On top of a toy tank a clear tube with a mirror in its lid sends light down to a sensor, and this part joins that tube to the body. Taking the body's flat round top as zero, 12.8 mm across with a 6.1 mm hole in its middle, the sensor's lens is on the axis at −2.0 mm and the tube's foot must stand 3.0 mm above the lens. The tube is 10.6 mm outside with a 1.05 mm wall, and two opposite legs, 4.4 mm wide, run 2.2 mm below its foot into slots in the body. The light is 3.6 mm wide at the foot and narrows to the lens; the tube gets side blows in play, and 100,000 sets are built a year.

The lens height fixes the floor: the tube's foot has to be at +1.0 mm, so the collar is a disc with a 1.0 mm floor. It is moulded in black ABS, which cements well and reflects little stray light.

- **Centring below:** a 6.0 mm spigot, 1.2 mm long with a bevelled end, drops into the 6.1 mm hole.
- **Centring above:** a rim rises 0.4 mm above the floor around a 10.76 mm recess for the tube.
- **Side blows:** two slots, 4.5 mm wide, let the tube's legs pass straight through to the body, so the glue under the collar does not carry the blow alone.
- **Light path:** a funnel narrows from 5.4 to 3.8 mm. The light is 3.6 mm wide at the top and about 1 mm at the bottom, so no useful ray is cut.

The outside is 13 mm, which covers the body's seat, and its upper edge is rounded by 0.4 mm.

The part in OpenSCAD (millimetres):

```openscad
// Receiver collar.

$fn = 96;

eps = 0.01;
GLUE_PLAY = 0.1;
COLLAR_R = 6.5;
COLLAR_H = 1.4;
COLLAR_FLOOR = 1.0;
COLLAR_FILLET = 0.4;
APERTURE_D = 3.8;
FUNNEL_D = 5.4;
SPIGOT_D = 6;
SPIGOT_H = 1.2;
SPIGOT_CHAMFER = 0.2;
RECEIVER_R = 5.3;
RECEIVER_T = 1.05;
RECEIVER_LEG_W = 4.4;
RECESS_R = RECEIVER_R + 0.08;


// The two pieces of a ring that lie within a band of that width along x.
module arcs(r0, r1, width, z0, z1) {
    translate([0, 0, z0])
        intersection() {
            difference() {
                cylinder(r = r1, h = z1 - z0);
                translate([0, 0, -eps])
                    cylinder(r = r0, h = z1 - z0 + 2 * eps);
            }
            translate([-2 * r1, -width / 2, -eps])
                cube([4 * r1, width, z1 - z0 + 2 * eps]);
        }
}


// The slots for the tube's two legs.
module receiver_slots(z0, z1) {
    arcs(RECEIVER_R - RECEIVER_T - GLUE_PLAY / 2, RECESS_R, RECEIVER_LEG_W + GLUE_PLAY, z0, z1);
}


module collar() {
    difference() {
        rotate_extrude()
            polygon(concat(
                [
                    [APERTURE_D / 2, -SPIGOT_H],
                    [SPIGOT_D / 2 - SPIGOT_CHAMFER, -SPIGOT_H],
                    [SPIGOT_D / 2, SPIGOT_CHAMFER - SPIGOT_H],
                    [SPIGOT_D / 2, 0],
                    [COLLAR_R, 0]
                ],
                // rounded top outer edge
                [for (i = [0:16]) let (a = i * 90 / 16)
                    [COLLAR_R - COLLAR_FILLET + COLLAR_FILLET * cos(a),
                     COLLAR_H - COLLAR_FILLET + COLLAR_FILLET * sin(a)]],
                [
                    [RECESS_R, COLLAR_H],
                    [RECESS_R, COLLAR_FLOOR],
                    [FUNNEL_D / 2, COLLAR_FLOOR]
                ]
            ));
        receiver_slots(-eps, COLLAR_FLOOR + eps);
    }
}


collar();
```
